A child should be able to clamp a 20 g accessory in the toy robot's claw. The fingers are fixed; your piece is the thumb that closes on them, and friction alone keeps it closed.

All sizes are from the pivot, a 5 mm post. The palm's cheeks stand 8.98 mm apart, and a screw can draw them up to 0.3 mm closer; this gives about 0.01 N m of friction. The thumb moves in a slot in the palm that fans out from the pivot: it has the outline of an 8.1 mm slot swept through 30°, and its sides stop the thumb at both ends of that swing. The fingertips form a ledge about 22 mm below the pivot, and the thumb's tip must pass above it. Make 100,000 a year.

Friction sets the length. With the tip about 19.5 mm from the pivot, 0.01 N m gives 0.5 N of grip. At a friction coefficient of 0.3 on both sides that holds 0.3 N, against the accessory's 0.2 N, and the tip still clears the ledge.

The thumb is 9 mm wide, a trace more than the gap, so the cheeks pinch it as soon as the screw is tight. Round the 5.25 mm bore it keeps its full width, because that part is squeezed; the wall there is 1.2 to 1.4 mm. The flanks are 8 mm apart, and the slot's sides stop them.

Below the pivot it is cored from behind, leaving 1.4 mm sides and a 1.8 mm face; a solid block would sink. Coring and bore run the same way, so a plain two-plate mould makes it, in ABS.

CAD program (CadQuery, mm):

```python
"""Thumb."""

import math
import cadquery as cq

WALL = 1.8
DRAFT, RIB_DRAFT = 1, 0.6
RUN = 0.25  # on the diameter, where they turn
DEEP = 40
BOSS = 5
THUMB = [(-4, 4, 3.9), (4, 4, 3.9), (4, -9.5), (5.4, -12.8), (-3.7, -19.3), (-7.8, -16.1), (-8.6, -11.9), (-4, -8.2)]
THUMB_HALF = 4.5


def tan(degrees):
    return math.tan(math.radians(degrees))


def outline(points, z=0, inset=0):
    """Lines and arcs clockwise round (x, y) or (x, y, corner radius), set in by inset."""
    spots, corners = [complex(*p[:2]) for p in points], []
    for k, p in enumerate(spots):
        after = spots[(k + 1) % len(spots)]
        come, go = (p - spots[k - 1]) / abs(p - spots[k - 1]), (after - p) / abs(after - p)
        half = math.acos(abs(come + go) / 2)
        inward = -1j * (come + go) / abs(come + go)
        p += inset * inward / math.cos(half)
        corner = [p]
        if len(points[k]) > 2:
            radius = points[k][2] - inset
            reach = radius * math.tan(half)
            corner = [p - come * reach, p + inward * (radius / math.cos(half) - radius), p + go * reach]
        corners.append([(q.real, q.imag) for q in corner])
    path = cq.Workplane("XY", origin=(0, 0, z)).moveTo(*corners[0][-1])
    for corner in corners[1:]:
        path = path.lineTo(*corner[0])
        if len(corner) == 3:
            path = path.threePointArc(*corner[1:])
    if len(corners[0]) == 3:
        path = path.lineTo(*corners[0][0]).threePointArc(*corners[0][1:])
    return path.close().val()


def prism(points, z0, z1, draft, inset=0):
    """The outline from z0 to z1, narrowing toward z1 by draft."""
    ends = [outline(points, z0, inset), outline(points, z1, inset + (z1 - z0) * tan(draft))]
    return cq.Workplane(obj=cq.Solid.makeLoft(ends, True))


core = prism([(-4, -4 + 1.4), (4, -4 + 1.4)] + THUMB[2:], 0, 2 * THUMB_HALF - WALL, DRAFT, 1.4)

bore = cq.Solid.makeCone((BOSS + RUN) / 2, (BOSS + RUN) / 2 + DEEP * tan(RIB_DRAFT), DEEP)

(x0, y0), (x1, y1) = THUMB[-1], THUMB[2]
knuckle = (
    cq.Workplane(cq.Plane(
        origin=((x0 + x1) / 2, (y0 + y1) / 2, 2 * THUMB_HALF - 0.5),
        xDir=(x1 - x0, y1 - y0, 0),
        normal=(0, 0, 1),
    ))
    .rect(math.hypot(x1 - x0, y1 - y0), 0.7)
    .extrude(BOSS)
)

thumb = (
    prism(THUMB, 0, 2 * THUMB_HALF, RIB_DRAFT)
    .cut(core)  # cored from behind
    .cut(cq.Workplane(obj=bore))
    .cut(knuckle)  # the knuckle's line
)

result = thumb
```
